Each pole of a hand-operated 690 V, 630 A fuse switch draws its arc into a chute of seven steel plates; this part shuts the end that faces the handle, so that hot gas turns rearward and the plates cannot slide out. The chute's mouth is 28.4 mm wide and 21 mm from front to back, and narrows inward by 0.6° a side. Measured inward from the mouth, the plates (27 mm wide, stacked front to back, to be kept insulated from one another) end at 12.5 mm, the rear wall is open over a width of 22.6 mm from 1.9 mm onward, and the front wall has a central window 7 mm wide from 1.9 to 4.5 mm; we need 60,000 a year.

This lid touches all seven plates, so it must not conduct: a metal one would join them and undo the splitting of the arc. Glass-filled PA6 with a V0 rating insulates, and 60,000 a year pay for a mould.

The lid is a plate 28 x 20.6 x 2.5 mm, which leaves about 0.2 mm all round in the mouth. Two ribs, 2 mm thick, stand 8 mm high along its sides and end against the plates' outer corners. Between them the gas has a channel 24 mm wide. It leaves through the rear opening over 22.6 x 8 = 181 mm², and the ribs stand clear of that opening.

A 6 mm wide barb on the front edge snaps into the window, and one on the rear edge catches the end of the gas opening. Each stands out 0.7 mm and hooks about 0.5 mm, with a ramp to lead it in. The barbs are widest at the lid's outer face and nothing widens from there, so a two-plate mould needs no slides. How the lid stands the gas pressure is to be tested.

The model, in OpenSCAD:

```openscad
// Chute lid. z = 0 is its outer face, which lies 2 mm inside the chute's mouth; z points inward, y to the front.

$fn = 96;

DRAFT = 0.6;
PLAY = 0.2;
RIM = 91.5;
RIB_T = 2;
GUARD_T = 2;
GUARD_TOP = RIM + GUARD_T;
CHUTE_HALF = 16.5;
CHUTE_MOUTH = 14.2;
CHUTE_END = 103.5;
CHUTE_TOP = 116.5;
ARC_L = 46.5;
ARC_Y = 44.5;
LID_Y = CHUTE_END - 2;
LID_Z = (RIM + CHUTE_TOP) / 2;
LID_T = 2.5;
LID_BARB = 0.7;
LID_BARB_W = 6;

eps = 0.01;

x = CHUTE_MOUTH - PLAY;
y = LID_Z - GUARD_TOP - PLAY;
height = LID_Y - ARC_Y - ARC_L;

// A block that stands on z = 0 and narrows by the draft toward its top
module drafted(width, depth, height) {
    inset = 2 * height * tan(DRAFT);
    linear_extrude(height, scale = [1 - inset / width, 1 - inset / depth])
        square([width, depth], center = true);
}

// The space between the ribs, which narrows by the draft toward the plate
module channel() {
    top = x - RIB_T + eps * tan(DRAFT);
    bottom = x - RIB_T - (height - LID_T) * tan(DRAFT);
    rotate([90, 0, 0])
        linear_extrude(2 * CHUTE_HALF, center = true)
            polygon([
                [-bottom, LID_T], [bottom, LID_T],
                [top, height + eps], [-top, height + eps]
            ]);
}

module barb() {
    rotate([90, 0, 90])
        linear_extrude(LID_BARB_W, center = true)
            polygon([
                [y - 1, 0], [y + LID_BARB, 0],
                [y + LID_BARB, 0.8], [y - PLAY, LID_T]
            ]);
}

// It shuts the chute on the handle's side, and its two ribs keep the plates in
module lid() {
    difference() {
        drafted(2 * x, 2 * y, height);
        channel();
    }
    barb();
    mirror([0, 1, 0]) barb();
}

lid();
```
